A microplate washer flushes its 96 needle pairs into a tub while nobody is there, then sucks the tub empty. Please design that tub. It drops into a hole in the deck and lifts out by hand for wiping.

Datum: middle of the hole, deck top. The hole is 119.4 x 81.4 mm with 6 mm corners. Below it a drip pan, 123 x 85 mm at its mouth, has its floor at -12.5 mm.

The needles cover x ±51.25, y -31.1 to 31.9 mm. At the lowest point the suction tips are at -8 mm and the underside of the wash head at +11 mm. The plate carrier also passes over at +11 mm. In front, a glide strip ends at y -47 mm.

One flush is up to 38 ml of salt buffer with detergent; the tub is wiped with 70% ethanol. A hand may lean on it with 100 N. 500 a year for five years.

The tub must catch a 38 ml flush and let the needles suck it nearly dry. Its floor lies at -8.5 mm, 0.5 mm under the lowest suction tips. The basin is 114 x 76 mm at the top, which leaves more than 4 mm between needles and walls, and holds about 150 ml, almost four flushes.

I mould it in polypropylene, which resists buffer, detergent and ethanol. The 2,500 pieces share the tool. Walls are 2.5 mm with 1 degree of draft, and the basin's floor edge is rounded to 1.5 mm so it wipes clean.

The rim is 130 x 92 mm and 9 mm high, 2 mm under head and carrier. It is hollow below, which keeps the wall even, and its outer skirt stands on the deck. A hand leaning on the rim therefore presses on the deck. A lean on the basin's floor is still to be tested.

The body has about 0.35 mm of play in the hole, so it lifts out freely, and clears the pan's floor by 1.5 mm.

CAD program (FreeCAD, mm):

```python
"""Prime tub."""

import math

import FreeCAD as App
import Part
from FreeCAD import Vector

TUB_RIM = (130, 92)
TUB_IN = (114, 76)
TUB_WALL = 2.5
TUB_Z = (-8.5, 9)


def rounded_rectangle(length, width, radius, z):
    """A centred rectangle with round corners, as a wire at height z."""
    x, y = length / 2 - radius, width / 2 - radius
    centres = [(x, y), (-x, y), (-x, -y), (x, -y)]
    arcs = [
        Part.makeCircle(radius, Vector(cx, cy, z), Vector(0, 0, 1), 90 * i, 90 * (i + 1))
        for i, (cx, cy) in enumerate(centres)
    ]
    edges = []
    for i, arc in enumerate(arcs):
        following = arcs[(i + 1) % 4]
        edges += [arc, Part.makeLine(arc.Vertexes[-1].Point, following.Vertexes[0].Point)]
    return Part.Wire(edges)


def tapered_block(length, width, radius, z, height, taper):
    """A rounded block from z to z + height, narrowing by taper degrees a side."""
    inset = abs(height) * math.tan(math.radians(taper))
    start = rounded_rectangle(length, width, radius, z)
    end = rounded_rectangle(length - 2 * inset, width - 2 * inset, radius - inset, z + height)
    return Part.makeLoft([start, end], True, True)


def tub_shape():
    """The tub's outside with its basin, and the room under its rim."""
    (low, top), w = TUB_Z, TUB_WALL
    rim = tapered_block(*TUB_RIM, 6, top, -top, -1)
    rim = rim.makeFillet(1.5, [e for e in rim.Edges if e.CenterOfMass.z > top - 0.1])
    body = tapered_block(TUB_IN[0] + 2 * w, TUB_IN[1] + 2 * w, 4 + w, top, low - w - top, 1)
    basin = tapered_block(*TUB_IN, 4, top, low - top, 1)
    outside = rim.fuse(body).removeSplitter().cut(basin)
    outside = outside.makeFillet(
        1.5, [e for e in outside.Edges if abs(e.CenterOfMass.z - low) < 0.1]
    )

    hollow = tapered_block(
        TUB_RIM[0] - 2 * w + 0.3, TUB_RIM[1] - 2 * w + 0.3, 3.5, 0, top - w, 1
    )
    hollow = hollow.cut(body)
    return outside, hollow


outside, hollow = tub_shape()
result = outside.cut(hollow).removeSplitter()
Part.show(result)
```
